Background: this is the turning iron of a four-pole induction motor, 4 kW at 1,450 rpm.

- It runs inside a stator of 110 mm bore and 140 mm length with 36 slots. The gap must be 0.35 mm a side.
- It is pressed on a shaft with a 40.04 mm seat.
- A light-metal cage is cast under pressure through its slots while it is hot. No metal may escape to the outside.
- The cage needs 28 bars of about 90 mm² each.
- The motor must start smoothly, without locking to the stator's teeth.
- The stator's sheets are stamped from M400-50A. The discs left from their bores, just under 110 mm across, are free to use.
- Quantity: 1,500 a year.

The discs left over from the stator's sheets are large enough, so the rotor sheets are stamped from them in the same M400-50A. The sheets interlock in the die, which holds the 140 mm stack together for casting.

The 28 slots are pear-shaped: 6 mm across near the outside and 2.8 mm at the bottom. That keeps the iron between them nearly even, about 5.3 mm outside and 4.8 mm inside. Each slot stays closed under a bridge of 1.05 mm, which keeps the molten metal in and leaves an unbroken surface for grinding.

Over its length the stack is twisted by 10°, one stator slot, so that no bar passes a whole tooth edge at once. Bore and outside keep stock until the cage is cast, then are ground to 40 mm and 109.3 mm. This gives the 0.35 mm gap.

The part in build123d (millimetres):

```python
"""Rotor core."""

import math
from functools import cache
from build123d import *

stator_bore = 110
stack_length = 140
air_gap = 0.35
slot_count = 36
bar_count, bar_outer, bar_inner = 28, (50.6, 3), (34, 1.4)  # centre and radius of a bar's two ends
bar_skew = 360 / slot_count
rotor_bore = 40


def polar(radius, degrees, z=0):
    return Vector(radius * math.cos(math.radians(degrees)), radius * math.sin(math.radians(degrees)), z)


def spaced(count, start=0):
    return [start + 360 * k / count for k in range(count)]


@cache
def rotor_bars():
    """Pear-shaped bars under a closed bridge, skewed by one stator slot against cogging."""
    (outer, big), (inner, small) = bar_outer, bar_inner
    lean = math.degrees(math.asin((big - small) / (outer - inner)))
    with BuildSketch() as section:
        with BuildLine():
            ThreePointArc(polar(big, -90 - lean) + (outer, 0), (outer + big, 0), polar(big, 90 + lean) + (outer, 0))
            ThreePointArc(polar(small, 90 + lean) + (inner, 0), (inner - small, 0), polar(small, -90 - lean) + (inner, 0))
            for side in (1, -1):
                Line(polar(big, side * (90 + lean)) + (outer, 0), polar(small, side * (90 + lean)) + (inner, 0))
        make_face()
    bar = Solid.extrude_linear_with_rotation(section.face(), (0, 0, 0), (0, 0, stack_length), bar_skew)
    return [Location((0, 0, -stack_length / 2), angle - bar_skew / 2) * bar for angle in spaced(bar_count)]


stock = 0

with BuildPart() as core:
    Cylinder(stator_bore / 2 - air_gap + stock, stack_length)
    Hole(rotor_bore / 2 - stock)
    add(rotor_bars(), mode=Mode.SUBTRACT)

result = core.part
```
